- Twenty a year, four to an instrument. When the top of a floating instrument is taken off for repair, it stands on these.
- Each hangs from the underside of an aluminium ring, at a blind M5 thread 11 mm deep, 193 mm from the ring's axis.
- The lowest rigid piece under the top hangs 121 mm below that underside.
- Just under the ring, the leg passes an 8 mm thick gear through a notch 14.5 mm wide. The top is lowered through a bore of 402.4 mm.
- Worst load: 130 N on one leg, upward from the bench.
- A rubber foot, 8 mm across, is stuck to the end.
- One leg also holds a cable clip by an M4 screw, 129 mm below the ring, on the side that faces the axis. All four are to be alike.
- Damp air.

Hexagon bar gives me a spanner grip and a flat for the clip with no milling. I choose 303, since it turns and taps easily and doesn't rust in damp air.

At 11.11 mm across flats the bar is 12.8 across corners, which passes the 14.5 mm notch. Even with a corner facing outward, the leg reaches a radius of 199.4 mm, inside the bore's 201.2. The leg is 150 mm long, so the lowest rigid piece under the top stays 29 mm off the bench, before the foot is counted. The clip on the leg reaches 14 mm below its screw, and stays 7 mm off. The M4 hole leaves 62 of the bar's 107 mm², and 130 N on that is 2.1 MPa, which is very little.

One end is turned to an M5 stud 9.5 mm long, which stops short of the blind hole's bottom. A relief at its root lets the shoulder seat squarely, and that shoulder steadies the leg. The other end is chamfered at 45 degrees to a face of 8.1 mm for the foot. The M4 hole goes right across, through two flats.

Tightened on its bare shoulder, a leg stops wherever its thread brings it, with the hole up to 90 degrees off the axis that the clip must face. Under the shoulder of the leg with the clip I therefore put shim washers, 5 x 10 and 0.1 mm thick. The thread's pitch is 0.8 mm, so each stops the leg 45 degrees sooner, and since the hole is open at both sides, three at most bring it to within 23 degrees. That keeps the clip on the side toward the axis. The shims lower this leg by 0.3 mm at most, which the rubber feet take up.

CAD program (CadQuery, mm):

```python
"""Leg. It hangs from its shoulder at z = 0, which meets the ring's underside.

FLANGE_Z, RAIL_UNDER and LEG_CLIP_Z are heights above the ground under the whole instrument.
"""

import math

import cadquery as cq

FLANGE_Z = 326
SPIGOT_H = 6
RAIL_UNDER = FLANGE_Z - SPIGOT_H
LEG_AF = 11.11
LEG_L = 150
LEG_TOE = 1.5
LEG_STUD = 9.5
LEG_NECK = 3.8
LEG_RELIEF = 1.6
LEG_CLIP_Z = 191


def half_section(*points):
    """The (radius, z) outline of a round piece."""
    return cq.Workplane("XZ").polyline(points).close()


def hexagon(across_flats, z=0):
    return cq.Workplane("XY", origin=(0, 0, z)).polygon(6, across_flats / math.cos(math.pi / 6))


neck, major = LEG_NECK / 2, 5 / 2
toe = half_section((LEG_AF / 2 - LEG_TOE, -LEG_L), (LEG_AF, -LEG_L), (LEG_AF, LEG_AF / 2 + LEG_TOE - LEG_L)).revolve(360, (0, 0, 0), (0, 1, 0))
stud = half_section((0, 0), (0, LEG_STUD), (neck, LEG_STUD), (major, LEG_STUD - major + neck), (major, LEG_RELIEF), (neck, LEG_RELIEF), (neck, 0)).revolve(360, (0, 0, 0), (0, 1, 0))
# M4 for the clip; shims under the shoulder turn it toward the ring's axis
clip_hole = cq.Workplane("XZ", origin=(0, 0, LEG_CLIP_Z - RAIL_UNDER)).circle(4 / 2).extrude(LEG_AF, both=True)

result = hexagon(LEG_AF).extrude(-LEG_L).cut(toe).union(stud).cut(clip_hole)
```
